The body of a peristaltic pump that meters water samples on a boat, 60 a year. From the motor's face and shaft axis: a 22 mm pilot and four M3 threads on a 28 mm circle hold the 0.43 kg, 108 mm long gear motor. Three rollers, 14 mm wide and centred 15.5 mm from that face, sweep a circle of 39.44 mm radius; their carrier reaches 36.94 mm from the axis, ends 26 mm from that face and has its set screw 12 mm from it. They squeeze a hose of 6.4 mm bore and 9.6 mm outside, which enters above and leaves below on the same side and flattens to 13.3 mm. The inlet ends in a joiner with a 14 x 2 mm flange, 69 mm from the axis. The body stands on a plate 54 mm below the axis, whose two screw holes lie 13.5 mm from the motor's face, one 35 mm to the hose's side of the axis and one 15 mm to the other. Peak torque is 1.5 N m, knocks reach 5 g, and the hose must be changed in place.

Metering depends on the squeeze. The hose's two walls are 3.2 mm together, and I want them pressed to 80 %, 2.56 mm, so the track's radius is 42 mm. A printed surface isn't true enough for that, so I sinter the body from PA12 and mill the track and the motor's seat to each other.

It is a cup 27 mm high, open toward the free side, with a 4 mm back and 5 mm walls, 7 mm where the hose leaves. A land 8 mm up from the motor's face keeps the flattened hose under the rollers. Both legs leave through slots 9.2 mm wide, which nip the hose, and lift out sideways. At 1.5 N m the rollers drag the hose with about 40 N, so a fork catches the inlet joiner's flange.

The foot takes two tapping screws from below. At 5 g upward the overhung motor tips it about the foot's far edge with 1.7 N m, about 63 N a screw. Inserts for a cover and a hole for the key to the rotor's set screw complete it.

CAD program (CadQuery, mm):

```python
"""Pump housing. The motor's face is z = 0 and the shaft's axis is z, so UP means toward the free side; as mounted, y points down. The hose's legs run toward -x."""

import cadquery as cq

INSERT_HOLE_L = 8
WELL_FLOOR = 186
POST_H = 10
PLATE_T = 2
PLATE_Z = WELL_FLOOR + POST_H + PLATE_T
PUMP_AT = (684, 18, 252)
TRACK_R, PUMP_WALL, PUMP_BACK, PUMP_DEPTH, PUMP_TAIL, GEAR_SEAT = 42, 5, 4, 27, 50, 22.05
PUMP_HOSE = 9.6
HOSE_PLANE = 15.5
HOSE_LEG = 68
HOSE_R = TRACK_R - PUMP_HOSE / 2
GUIDE_R, GUIDE_W = 37.6, 15  # lands on housing and cover keep the flattened hose, 13.3 wide, under the rollers
JOINER_FLANGE, FORK_WALL = (14, 2), 1.5  # a fork holds the inlet against the rollers' drag
COVER_SCREWS = [(33, 33), (33, -33), (-46.5, 18), (-46.5, -18)]
PUMP_FEET = (-35, 15)
GEAR_PCD = 28
ROTOR_SCREW_Z = 12
PILOT, CLEAR = {2: 1.6, 2.2: 1.8, 2.9: 2.4, 3.5: 2.8}, {2: 2.2, 2.9: 3.2, 3: 3.4, 3.5: 4, 4: 4.5, 6: 6.6}
SIDES = (-1, 1)  # the hose's upper leg, its lower leg


def block(x0, x1, y0, y1, z0, z1):
    return cq.Workplane("XY", origin=(x0, y0, z0)).box(x1 - x0, y1 - y0, z1 - z0, centered=False)


def pump_outline(radius, tail, height, corner=0.6):
    return (
        cq.Workplane("XY")
        .moveTo(0, -radius)
        .threePointArc((radius, 0), (0, radius))
        .lineTo(-tail, radius)
        .lineTo(-tail, -radius)
        .close()
        .extrude(height)
        .edges("|Z and <X")
        .fillet(corner)
    )


def hose_guide(height):
    """A land along the track and both legs."""
    return pump_outline(TRACK_R, TRACK_R + 1, height).cut(pump_outline(GUIDE_R, PUMP_TAIL, height))


def insert_hole(at, d):
    """A blind hole for a heat-set insert with that thread."""
    r = (d + 1) / 2
    return (
        cq.Workplane("XZ")
        .polyline([(0, 0), (r, 0), (r, -INSERT_HOLE_L), (0, -INSERT_HOLE_L - 0.6 * r)])
        .close()
        .revolve(360, (0, 0), (0, 1))
        .translate(at)
    )


GUIDE_Z, JOINER_X = (HOSE_PLANE - GUIDE_W / 2, HOSE_PLANE + GUIDE_W / 2), -HOSE_LEG - JOINER_FLANGE[1] / 2

outer, foot, (flange, thick) = TRACK_R + PUMP_WALL, PUMP_AT[2] - PLATE_Z, JOINER_FLANGE
fork, half = thick / 2 + 0.15 + FORK_WALL, flange / 2 + 0.3 + FORK_WALL

housing = (
    pump_outline(outer, PUMP_TAIL, PUMP_DEPTH, 3)
    .union(cq.Workplane("XY").pushPoints(COVER_SCREWS[:2]).circle(4).extrude(PUMP_DEPTH))
    .union(block(PUMP_FEET[0] - 8, PUMP_FEET[1] + 8, outer - 9, foot, 0, PUMP_DEPTH))
    .cut(pump_outline(TRACK_R, TRACK_R + 1, PUMP_DEPTH).translate((0, 0, PUMP_BACK)))
    .union(hose_guide(GUIDE_Z[0]))
    .union(block(JOINER_X - fork, 3 - PUMP_TAIL, -HOSE_R - half, -HOSE_R + half, 0, GUIDE_Z[0]))
    .union(block(JOINER_X - fork, JOINER_X + fork, -HOSE_R - half, -HOSE_R + half, 0, GUIDE_Z[1]))
)

# the hose's two grips, the fork, the flange's slot
for x, reach, width, legs in (
    (-PUMP_TAIL + 3, 4, PUMP_HOSE - 0.4, SIDES),
    (JOINER_X, fork, PUMP_HOSE + 0.4, [-1]),
    (JOINER_X, fork - FORK_WALL, flange + 0.6, [-1]),
):
    housing = housing.cut(
        cq.Workplane("YZ", origin=(x, 0, 0))
        .pushPoints([(side * HOSE_R, PUMP_DEPTH) for side in legs])
        .slot2D(2 * (PUMP_DEPTH - HOSE_PLANE) + width, width, 90)
        .extrude(reach, both=True)
    )

# the gearbox's seat with its lead-in, and its countersunk screws
housing = (
    housing.faces("<Z")
    .workplane(origin=(0, 0, 0))
    .cskHole(GEAR_SEAT, GEAR_SEAT + 1, 90, PUMP_BACK)
    .copyWorkplane(cq.Workplane("XY", origin=(0, 0, PUMP_BACK)))
    .polarArray(GEAR_PCD / 2, 45, 360, 4)
    .cskHole(CLEAR[3], CLEAR[3] + 2 * 1.7, 90, PUMP_BACK)
)

for x, y in COVER_SCREWS:
    housing = housing.cut(insert_hole((x, y, PUMP_DEPTH), 3))

# the key's way to the rotor's set screw
housing = housing.cut(cq.Workplane("YZ", origin=(-PUMP_TAIL, 0, ROTOR_SCREW_Z)).circle(6 / 2).extrude(10))

housing = housing.cut(
    cq.Workplane("XZ", origin=(0, foot, PUMP_DEPTH / 2))
    .pushPoints([(x, 0) for x in PUMP_FEET])
    .circle(PILOT[3.5] / 2)
    .extrude(9)
)

result = housing
```
